This half closes a quadcopter's folding arm from above and caps the motor. Origin on the fold axis, rotor at x 15, ground z 0; millimetres.

Below z 17 lies the other half: an 8.4 pod, a 1.17 hole at (10.3, 1.8), and a barb 3.5 wide with its tip at x 19.53 and underside at z 14.8, which must hold the halves together without screws. The motor's 6.0 can ends at z 20.7, its bearing sleeve at z 21.0; the propeller's hub starts at z 22.4. The hull's post is 3.0 across, its window ends at z 19.2, and the eye has 7.5 of room. Round the post a notched cam, 4.8 across, rises to z 17.45; the fold's sprung plunger rides on it, and the leads must pass above it. A 2.0 plunger and spring lie half in this part, on y 0.4. Two 0.5 leads must pass from the beam round the post's −y side into the hull.

A guard clips on an 8.6 cap, with barbs 1.6 wide from z 17.1 to 20.1 at both sides, and hooks under something at z 13.6. It pulls off with about 7 N. 200,000 a year.

Holding the halves without screws asks for a snap, so a strap 5.8 wide and 1.0 thick comes down from the cap in front of the pod. Two legs, 1.0 wide each, carry a bar that springs 0.28 over the barb. With about 4.5 mm free, the strain is 1.5 x 1.0 x 0.28 / 4.5² = 2.1 %, which ABS takes for the few times an arm is opened. The bar's lower edge at z 13.6 also gives the guard its hook.

The cap ends at z 22.0, 0.4 below the hub, and stops the can with 0.25 to spare. Its side windows, 1.7 wide, run down to the seam, so they mould without slides.

The beam's roof is 1.0 thick. Its eye turns on the post with a 3.2 bore, and the eye's side wall is left away toward the hull, where the leads come out and sweep as the arm folds. A 1.2 peg, 0.03 tight, locates the two halves.

The model, in CadQuery:

```python
"""Upper arm A."""

import math
import cadquery as cq

ARM_LENGTH = 15.0
SEAM = 17.0  # height of the joint between the shells, and between the halves of an arm
THIN = 1.0
DRAFT = 0.6
PLAY = 0.1
CLEAR = 0.15
LEAD_IN = 0.3
BEAM_W, BEAM_HALF, EYE_R = 6.2, 2.1, 3.6  # with walls thick enough to fill
EYE_OPEN, EYE_WALL_END = 60, 210  # between these angles the upper eye is open toward the hull, for the leads
POST_D = 3.0
POST_PLAY = 0.2
NOTCH_SEAT, NOTCH_PAST = 2.35, 2  # where the nose's centre bottoms in a notch; degrees by which a notch lies beyond its stop
HOLD_FLANK = 31
DETENT_Y = 0.4
DETENT_W = 2.0
DETENT_L = 2.2
DETENT_EAR_L, DETENT_EAR_H, DETENT_OUT, DETENT_IN = 0.9, 0.4, 0.25, 0.85  # the ear keeps the plunger in a loose arm, and ends its travel
SPRING_L = 4.6
LEAD_WAY_W = 0.6  # beside the spring, behind a wall
CAP_R = 4.3
CAP_TOP = 22.0
CAP_HOLE_D = 4.4
DUCT_W = 5.0
DUCT_OUT = 5.2
POD_ROUND = 0.65
POD_SLOT_W = 1.7
CAP_WINDOW_TOP = 20.2
STRAP_W = 5.8
STRAP_KNEE = 17.8
STRAP_TOP = 20.4
STRAP_IN, STRAP_OUT, STRAP_LOW = 4.25, 5.25, 13.6  # thick enough to fill and long enough to spring
MOTOR_D = 6.0
MOTOR_L = 15.0
MOTOR_SEAT = 5.7
END_ROOM = 0.25
WIRE_WAY_W = 2.8
PEG_D = 1.2
PEG_L = 1.0
PEG_AT = (10.3, 1.8)
NOTCH_TURN = math.radians(NOTCH_PAST)
NOTCH_CENTRE = cq.Vector(
    NOTCH_SEAT * math.cos(NOTCH_TURN) + DETENT_Y * math.sin(NOTCH_TURN),
    DETENT_Y * math.cos(NOTCH_TURN) - NOTCH_SEAT * math.sin(NOTCH_TURN),
)
DETENT_X = NOTCH_CENTRE.x + (DETENT_Y - NOTCH_CENTRE.y) * math.tan(math.radians(HOLD_FLANK + NOTCH_PAST))
SPRING_X = DETENT_X + DETENT_L


def polar(r, degrees):
    return r * math.cos(math.radians(degrees)), r * math.sin(math.radians(degrees))


def level(z, x=0):
    return cq.Workplane("XY", origin=(x, 0, z))


def block(x0, x1, y0, y1, z0, z1):
    return cq.Workplane("XY").box(x1 - x0, y1 - y0, z1 - z0, centered=False).translate((x0, y0, z0))


def turned(*outline):
    """A body of revolution about z, from its (radius, height) corners."""
    return cq.Workplane("XZ").polyline(outline).close().revolve(360, (0, 0, 0), (0, 1, 0))


def pod_section(r, z, inset=0.0):
    """The pod's tube, with the duct for the motor leads on its inner side."""
    half, out = DUCT_W / 2, DUCT_OUT + PLAY
    corner_r, root_r = 0.7, 0.6
    # directions, from the pod's axis, of the centres of the roundings
    corner = 180 - math.degrees(math.asin((half - corner_r) / (out - corner_r)))
    root = 180 - math.degrees(math.asin((half + root_r) / (r + root_r)))
    corner_x, corner_y = polar(out - corner_r, corner)
    root_x, root_y = polar(r + root_r, root)
    corner_dx, corner_dy = polar(corner_r - inset, (corner + 90) / 2)
    root_dx, root_dy = polar(root_r + inset, (root + 180 + 270) / 2)
    upper = [
        polar(r - inset, root),
        (root_x + root_dx, root_y + root_dy),
        (root_x, half - inset),
        (corner_x, half - inset),
        (corner_x + corner_dx, corner_y + corner_dy),
        polar(out - inset, corner),
    ]
    lower = [(x, -y) for x, y in reversed(upper)]
    return (
        level(z, ARM_LENGTH)
        .moveTo(*upper[0])
        .threePointArc(upper[1], upper[2])
        .lineTo(*upper[3])
        .threePointArc(upper[4], upper[5])
        .threePointArc((inset - out, 0), lower[0])
        .threePointArc(lower[1], lower[2])
        .lineTo(*lower[3])
        .threePointArc(lower[4], lower[5])
        .threePointArc((r - inset, 0), upper[0])
        .close()
        .val()
    )


def beam():
    return (
        level(SEAM).circle(EYE_R).extrude(BEAM_HALF)
        .union(block(0, ARM_LENGTH - MOTOR_D / 2, -BEAM_W / 2, BEAM_W / 2, SEAM, SEAM + BEAM_HALF))
    )


def beam_room(depth):
    """In both halves of the beam: the trough for the detent's plunger and spring, with a slot for its ear, and beside it the way of the leads."""
    half, outer, duct = DETENT_W / 2 + PLAY, THIN - BEAM_W / 2, ARM_LENGTH - DUCT_OUT + THIN
    inner = outer + LEAD_WAY_W
    trough = block(0, SPRING_X + SPRING_L, DETENT_Y - half, DETENT_Y + half, SEAM, SEAM + depth)
    ear_slot = block(SPRING_X - DETENT_EAR_L - DETENT_OUT, SPRING_X + DETENT_IN,
                     DETENT_Y, DETENT_Y + half + DETENT_EAR_H, SEAM, SEAM + depth)
    lead_way = (
        level(SEAM)
        .polyline([(0, inner), (0, outer), (duct - 0.4, outer), (duct + 0.7, -WIRE_WAY_W / 2), (duct + 2, -WIRE_WAY_W / 2),
                   (duct + 2, 0.3), (duct - 0.2, 0.3), (duct - 1.2, inner)])
        .close()
        .extrude(depth)
    )
    return trough.union(ear_slot).union(lead_way)


def wire_duct(z, depth):
    length = DUCT_OUT - THIN
    section = cq.Sketch().rect(length, WIRE_WAY_W - 0.1).vertices().fillet(0.4)
    return level(z, ARM_LENGTH - length / 2).placeSketch(section).extrude(depth, taper=DRAFT)


def make_upper_arm_a():
    motor_r, motor_top = MOTOR_D / 2, MOTOR_SEAT + MOTOR_L + END_ROOM
    inset = (CAP_TOP - SEAM) * math.tan(math.radians(DRAFT))
    cap = cq.Solid.makeLoft([pod_section(CAP_R, SEAM), pod_section(CAP_R, CAP_TOP, inset)], True)
    arm = cq.Workplane(obj=cap).faces(">Z").edges().fillet(POD_ROUND)
    arm = arm.union(beam())

    # the leads pass round the post above its cam, on the outside of the fold
    depth = BEAM_HALF - THIN
    opening = [polar(2 * EYE_R, angle) for angle in (EYE_OPEN, (EYE_OPEN + EYE_WALL_END) / 2, EYE_WALL_END)]
    arm = (
        arm.cut(beam_room(depth))
        .cut(level(SEAM).circle(EYE_R - THIN).extrude(depth))
        .cut(block(0, EYE_R - THIN + LEAD_IN, THIN - BEAM_W / 2, 0, SEAM, SEAM + depth))
        .cut(level(SEAM).polyline([(0, 0), *opening]).close().extrude(depth))
        .cut(level(SEAM).circle((POST_D + POST_PLAY) / 2).extrude(BEAM_HALF))
    )

    # strap: a bent strip that springs from its top end, and snaps under the barb on the pod
    rounded = (
        level(STRAP_LOW, ARM_LENGTH)
        .box(2 * STRAP_OUT, STRAP_W, STRAP_TOP - STRAP_LOW, centered=(True, True, False))
        .edges("|Z")
        .fillet(0.6)
    )
    strap = (
        cq.Workplane("XZ", origin=(ARM_LENGTH, 0, 0))
        .polyline([(STRAP_IN, STRAP_LOW + 0.2), (STRAP_IN + 0.2, STRAP_LOW), (STRAP_OUT, STRAP_LOW), (STRAP_OUT, STRAP_KNEE),
                   (motor_r + 0.1, STRAP_TOP), (motor_r + 0.1, STRAP_TOP - 1.3), (STRAP_IN, STRAP_KNEE - 0.2)])
        .close()
        .extrude(STRAP_W / 2, both=True)
        .intersect(rounded)
        .cut(block(ARM_LENGTH, ARM_LENGTH + 2 * CAP_R, THIN - STRAP_W / 2, STRAP_W / 2 - THIN, STRAP_LOW + THIN, CAP_TOP))
    )
    arm = arm.union(strap)

    bore = turned((0, SEAM), (motor_r + LEAD_IN, SEAM), (motor_r + CLEAR, SEAM + LEAD_IN), (motor_r + PLAY, motor_top),
                  (CAP_HOLE_D / 2, motor_top), (CAP_HOLE_D / 2, CAP_TOP), (0, CAP_TOP))
    arm = arm.cut(bore.translate((ARM_LENGTH, 0, 0)))
    arm = arm.cut(wire_duct(SEAM, motor_top - SEAM - 0.2))
    # side windows, which take the guard's barbs
    arm = arm.cut(block(ARM_LENGTH - POD_SLOT_W / 2, ARM_LENGTH + POD_SLOT_W / 2, -CAP_R - 1, CAP_R + 1, SEAM, CAP_WINDOW_TOP))
    peg = turned((0, 0), (0, -PEG_L), (PEG_D / 2 - 0.15, -PEG_L), (PEG_D / 2, 0.2 - PEG_L), (PEG_D / 2, 0))
    return arm.union(peg.translate((*PEG_AT, SEAM)))


result = make_upper_arm_a()
```
